Clippings leave a mower's round deck through a gap at the rear, and this part must turn them, and any stone, to the ground before they reach the operator. From the blade axis and the deck's underside, the gap in the 3 mm steel rim ends at x ±168.6, y 241 on its inside and x ±170.4, y 243 on its outside, and the rim reaches 104 mm down; the deck plate above runs back to y 420. Blades sweep a radius of 274.5 mm down to 101 mm below the deck plate and can throw stones at 86 m/s. At the lowest cut the ground lies 121 mm below the plate. Yearly need: 300.

The hood has to stop stones and still let grass out, so it is closed at the back and sides and open below. I cut it from 3 mm S235, as thick as the rim, and fold both sides forward from the back wall with a 3 mm inside radius. One blank then leaves no seam in the corners that stones hit.

The back wall starts at y 360 under the deck and leans 30 degrees astern on its way down. A stone that arrives level leaves it about 60 degrees below the horizontal. At 120 mm along the slope, the wall ends 104 mm down, below the blades, so no level path passes under it.

The sides continue the rim's ends and reach 108 mm down, which leaves over 12 mm to the ground at the lowest cut. Top and front edges are welded to deck and rim; the free lower edges are broken by 0.3 mm.

The part in build123d (millimetres):

```python
"""Outlet hood. The origin lies on the blade axis, 176 mm below the deck's underside; +y is astern and +z up."""

from math import acos, cos, radians, sin, tan
from build123d import *

SIDES = (1, -1)  # left, right
EDGE_BREAK = 0.3  # brushed by hand on the open cut edges of long sheet pieces
CUT_NOW = 75
DECK_Z = 179
DECK_R = 297
DECK_T = 3
RIM_BOTTOM, OUTLET_HALF = CUT_NOW - 3, 35  # the rim reaches below the blades, and opens astern into the hood
HOOD_Y, HOOD_SLANT, HOOD_L = 360, 30, 120  # the hood's back wall throws clippings and stones down
HOOD_HALF, HOOD_FRONT = (DECK_R - DECK_T) * sin(radians(OUTLET_HALF)), DECK_R * cos(radians(OUTLET_HALF))
UNDER_DECK = DECK_Z - DECK_T


def polar(r, angle, centre=(0, 0)):
    return centre[0] + r * cos(radians(angle)), centre[1] + r * sin(radians(angle))


def rounded(corners, close=False):
    """A wire through corners (u, v) or (u, v, radius)."""
    points, stops = [Vector(c[0], c[1]) for c in corners], []
    for k, (corner, p) in enumerate(zip(corners, points)):
        if len(corner) == 2:
            stops.append([p])
            continue
        a, b = (points[k - 1] - p).normalized(), (points[(k + 1) % len(points)] - p).normalized()
        half, r = acos(a.dot(b)) / 2, corner[2]
        stops.append([p + a * (r / tan(half)), p + (a + b).normalized() * (r / sin(half) - r), p + b * (r / tan(half))])
    edges = []
    for k, stop in enumerate(stops):
        if len(stop) == 3:
            edges.append(Edge.make_three_point_arc(*stop))
        if close or k < len(stops) - 1:
            edges.append(Edge.make_line(stop[-1], stops[(k + 1) % len(stops)][0]))
    return Wire(edges)


def outline(*corners):
    """A face with these corners, some of them rounded."""
    face = Face(rounded(corners, close=True))
    return face if face.normal_at().Z > 0 else -face


def beside(points, gap):
    """The corners of a line that runs so far to the left of this one."""
    ways = [(Vector(b) - Vector(a)).normalized() for a, b in zip(points, points[1:])]
    corners = [Vector(p) + Vector(-a.Y - b.Y, a.X + b.X) * (gap / (1 + a.dot(b))) for p, a, b in zip(points, ways[:1] + ways, ways + ways[-1:])]
    return [(q.X, q.Y) for q in corners]


def folded(points, t, r):
    """The section of sheet t thick, folded along this middle line with inside radius r."""
    ways = [(Vector(b) - Vector(a)).normalized() for a, b in zip(points, points[1:])]
    turns = [a.cross(b).Z for a, b in zip(ways[:1] + ways, ways + ways[-1:])]
    left, right = ([q if abs(turn) < 1e-9 else (*q, r if turn * hand > 0 else r + t) for q, turn in zip(beside(points, hand * t / 2), turns)] for hand in SIDES)
    return outline(*left, *right[::-1])


HOOD_PLANE = Plane((0, HOOD_Y, UNDER_DECK), x_dir=(1, 0, 0), z_dir=(0, *polar(-1, HOOD_SLANT)))  # the outside of its back wall; y runs up the wall


def outlet_hood_blank():
    """A slanted back wall and two sides, open below; every straight line from a blade meets steel or the ground."""
    side, bend = HOOD_HALF + DECK_T / 2, 3 * DECK_T
    top, foot = (HOOD_PLANE.from_local_coords((0, v, bend)) for v in (0, -HOOD_L))
    with BuildPart() as part:
        with BuildSketch(Plane(HOOD_PLANE.origin, x_dir=(1, 0, 0), z_dir=-HOOD_PLANE.y_dir)):
            add(folded([(-side, bend), (-side, DECK_T / 2), (side, DECK_T / 2), (side, bend)], DECK_T, DECK_T))
        extrude(amount=HOOD_L)
        for s in SIDES:
            with BuildSketch(Plane.YZ.offset(s * side)):
                add(outline((top.Y, top.Z), (top.Y - bend, UNDER_DECK), (HOOD_FRONT, UNDER_DECK), (HOOD_FRONT, foot.Z), (foot.Y, foot.Z)))
            extrude(amount=DECK_T / 2, both=True)
    return part.part


blank = outlet_hood_blank()
t = DECK_T
free = lambda edge: edge.bounding_box().max.Z < (RIM_BOTTOM + UNDER_DECK) / 2

with BuildPart() as part:
    add(blank)
    skins = part.faces().filter_by(lambda face: 2 * face.area > t * sum(edge.length for edge in face.edges()))
    cuts = [edge for face in part.faces() - skins for edge in face.edges()]
    chamfer([edge for face in skins for edge in face.outer_wire().edges() if edge in cuts and free(edge)], EDGE_BREAK)

result = part.part
```
